- Design the piece that joins two folding legs and one corner of a film to the left end of a warning triangle's base bar.
- Datum: the front leg's rivet line at mid-height of the bar's back face; x outward, y up, z forward.
- Bar: 4 mm pegs at x = 8 and 32, y = ±11; seat at z = −0.5; lower edge at y = −18.
- Legs: rivets at x = 0 (front) and 34 (rear), about 25 mm below the datum, with 4 mm tails. Each leg is 2.5 mm thick, 14 mm wide at its root, runs on 13.5 mm behind its rivet as a heel, and turns in a plane that falls 20° away from the bar. It needs stops at 0° (pointing inward) and 100°. The stowed front leg rises 1.5° inward.
- Each foot, 150 mm from its rivet, pushes up 14 N.
- Film eyelet: 6 mm stem at x = 55, y = −7, z = −17. A folded bar lies between, from z = −6 to −11.5, down to y = −18.
- Wet roads; 200,000 a year.

Two legs pull on this piece in opposite directions, front and rear, so one steel part lets their moments largely cancel before they reach the plastic bar. It is S355 strip, 2.5 mm thick, made in a progressive die, tumbled and painted black.

A plate 36 mm wide takes the pegs in 4.2 mm holes. Two ears bend 70° from it, one forward and one back, which gives the 20° fall. Each bend is 18 mm wide: 14 N × 157 mm / 18.7 mm³ = 117 MPa, against 355. The front ear is skewed 1.5° for its leg's stowed line.

Beside each ear hangs a finger. Its face stops the stowed leg and its edge the open one, so no extra stop is needed. A 12 mm wide hook passes 0.5 mm under the folded bar and 3 mm behind it to reach the eyelet.

Bend radii equal the thickness. The relief corners beside the bends are the weak spot and need a load test.

The model, in CadQuery:

```python
"""Left bracket. The origin is in the middle of the sheet, 1.75 behind the bar's back face; x points inward, so places further out are negative."""

from math import copysign, cos, radians, sin, tan
import cadquery as cq

LEFT = REAR = -1
FRONT = 1
BAR_W, BAR_T = 36, 5.5
RIVET_HOLE = 4.2
GAP = 6  # from the base bar's back to the folded bar
PAD = 0.5  # under each bracket
LEG_LENGTH = 150
LEG_W, EYE_W = 12, 14  # in the flat
LEG_T = 2.5
RIDGE_TO = LEG_LENGTH - LEG_W / 2
LEG_OPEN = 100  # from stowed. Its tip is lowest near 90, so the weight presses an open leg against its stop.
EAR_NOSE, EAR_R = 9, 4  # beyond the rivet; the open leg bears under it
EAR_OUT = 12
SHEET, BEND_R, BEND_K = LEG_T, 2.5, 0.38
SLIT, RELIEF, CORNER_R = 3, 1.5, 1.4
PLATE_X, PLATE_W, PLATE_H = 20, 36, 34
PILOT_D, PILOT_Y = 15, 5  # also lightens the plate
WING_END, WING_ROOT = -9, 4  # upper edges of the wings beside the plate
PEGS = [(PLATE_X + x, y) for x in (-12, 12) for y in (-11, 11)]
EAR_Y, SLOPE = -BAR_W / 2 - 1, 20  # under a sloping ear, a leg that is level when stowed points down when open
EAR_PITCH = 34  # the rear ear stands further out, so that the stowed rear legs don't meet
SKEW = 1.5  # of the front ear, so that its leg stows above the one from the bar's right end
FINGER = 9.5  # hangs beside each ear: the stowed leg meets its face, the open leg's heel its edge
HOOK_W, HOOK_R = 12, 5.5  # the hook passes under the folded bar, and carries the film behind it
HOOK_DROP, HOOK_ROOM = 0.5, 3  # under and behind that bar
HOOK_X = EAR_PITCH + EAR_OUT + SLIT + HOOK_W / 2
HOOK_Y = BEND_R - BAR_W / 2 - HOOK_DROP
HOOK_BACK = GAP + BAR_T + HOOK_ROOM + SHEET
HOOK_FLAT = HOOK_BACK - PAD - 2 * (SHEET + BEND_R)
EAR_RUN = EYE_W / 2 + (BEND_R + SHEET + LEG_T) * tan(radians(SLOPE)) - BEND_R / cos(radians(SLOPE))  # bend to rivet
STOP_BACK = EYE_W / 2 + LEG_T * tan(radians(SLOPE)) + SHEET / cos(radians(SLOPE))  # rivet to the finger's far face
STOP_IN = EYE_W / 2 / sin(radians(LEG_OPEN)) - STOP_BACK / tan(radians(LEG_OPEN))  # and to its edge
EYELET_Y = -7  # from the base's middle
EYELET_HOLE = 6.2


def at(x, y, z=0):
    return cq.Location((x, y, z))


def allowance(angle):
    return radians(abs(angle)) * (BEND_R + BEND_K * SHEET)


def ear_line(side, way):
    """Where an ear's bend starts. A front ear is skewed about its open leg's tip, so that all four tips stay level."""
    tip = -side * RIDGE_TO * cos(radians(LEG_OPEN))
    if way == FRONT:
        return cq.Location((tip, EAR_Y, 0), (0, 0, 1), SKEW) * at(-tip, 0)
    return at(side * EAR_PITCH, EAR_Y)


def bent(angle):
    """From where a bend starts, along x, to where it ends; what lies toward -y folds toward +z."""
    radius = copysign(BEND_R + SHEET / 2, angle)
    return cq.Location((0, 0, radius), (1, 0, 0), -angle) * at(0, 0, -radius)


def bracket_flat(side):
    """The bracket's corners (place, radius), holes (place, diameter) and bends (start, width, angle) in the flat."""
    corners, bends = [], []
    holes = [(at(side * PLATE_X, PILOT_Y), PILOT_D), *[(at(side * x, y), RIVET_HOLE) for x, y in PEGS]]
    finger, inner = EAR_OUT + SLIT - EAR_PITCH, SLIT - STOP_IN
    knee = -allowance(90 - SLOPE)
    nose = knee - EAR_RUN - EAR_NOSE
    for way, first, last in ((FRONT, WING_END - EAR_Y, RELIEF), (REAR, RELIEF, HOOK_Y + RELIEF - EAR_Y)):
        line = ear_line(side, way)
        corners += [(line * at(side * x, y), r) for x, y, r in (
            (finger, first, CORNER_R), (finger, -FINGER, CORNER_R), (-STOP_IN, -FINGER, CORNER_R),
            (-STOP_IN, RELIEF, CORNER_R), (inner, RELIEF, CORNER_R), (inner, nose, EAR_R),
            (EYE_W / 2, nose, EAR_R), (EAR_OUT, knee - SHEET, EAR_R), (EAR_OUT, last, CORNER_R))]
        holes.append((line * at(0, knee - EAR_RUN), RIVET_HOLE))
        bends.append((line * at(side * (EAR_OUT + inner) / 2, 0), EAR_OUT - inner, way * (90 - SLOPE)))
    elbow = HOOK_Y - allowance(90) - HOOK_FLAT
    eye = elbow - allowance(90) - (EYELET_Y - HOOK_Y)
    corners += [(at(side * x, y), r) for x, y, r in (
        (HOOK_X - HOOK_W / 2, HOOK_Y + RELIEF, CORNER_R), (HOOK_X - HOOK_W / 2, eye - HOOK_W / 2, HOOK_R),
        (HOOK_X + HOOK_W / 2, eye - HOOK_W / 2, HOOK_R), (HOOK_X + HOOK_W / 2, WING_END, CORNER_R),
        (PLATE_X + PLATE_W / 2, WING_ROOT, EAR_R), (PLATE_X + PLATE_W / 2, PLATE_H / 2, EAR_R),
        (PLATE_X - PLATE_W / 2, PLATE_H / 2, EAR_R), (PLATE_X - PLATE_W / 2, WING_ROOT, EAR_R))]
    holes.append((at(side * HOOK_X, eye), EYELET_HOLE))
    bends += [(at(side * HOOK_X, y), HOOK_W, REAR * 90) for y in (elbow, HOOK_Y)]
    return corners, holes, bends


side = LEFT

corners, holes, bends = bracket_flat(side)
corners = [(place.toTuple()[0], r) for place, r in corners]

body = cq.Workplane("XY").polyline([point for point, r in corners]).close()
for place, d in holes:
    x, y, _ = place.toTuple()[0]
    body = body.moveTo(x, y).circle(d / 2)
body = body.extrude(SHEET / 2, both=True)
for radius in (CORNER_R, EAR_R, HOOK_R):
    edges = [body.edges(cq.selectors.NearestToPointSelector(point)).val() for point, r in corners if r == radius]
    body = body.newObject(edges).fillet(radius)

for start, width, angle in bends:
    beyond = cq.Workplane("XY").box(width + SLIT / 2, 2 * BAR_W, 2 * BAR_W).translate((0, -BAR_W, 0))
    end = start * at(0, -allowance(angle))
    flange = cq.Workplane(obj=body.val().moved(end.inverse)).intersect(beyond)
    middle = copysign(BEND_R + SHEET / 2, angle)
    bend = (
        cq.Workplane("XZ")
        .rect(width, SHEET)
        .revolve(abs(angle), (0, middle), (-copysign(1, angle), middle))
    )
    body = (
        body.cut(cq.Workplane(obj=beyond.val().moved(start)))
        .union(cq.Workplane(obj=bend.val().moved(start)))
        .union(cq.Workplane(obj=flange.val().moved(start * bent(angle))))
    )

result = body
```
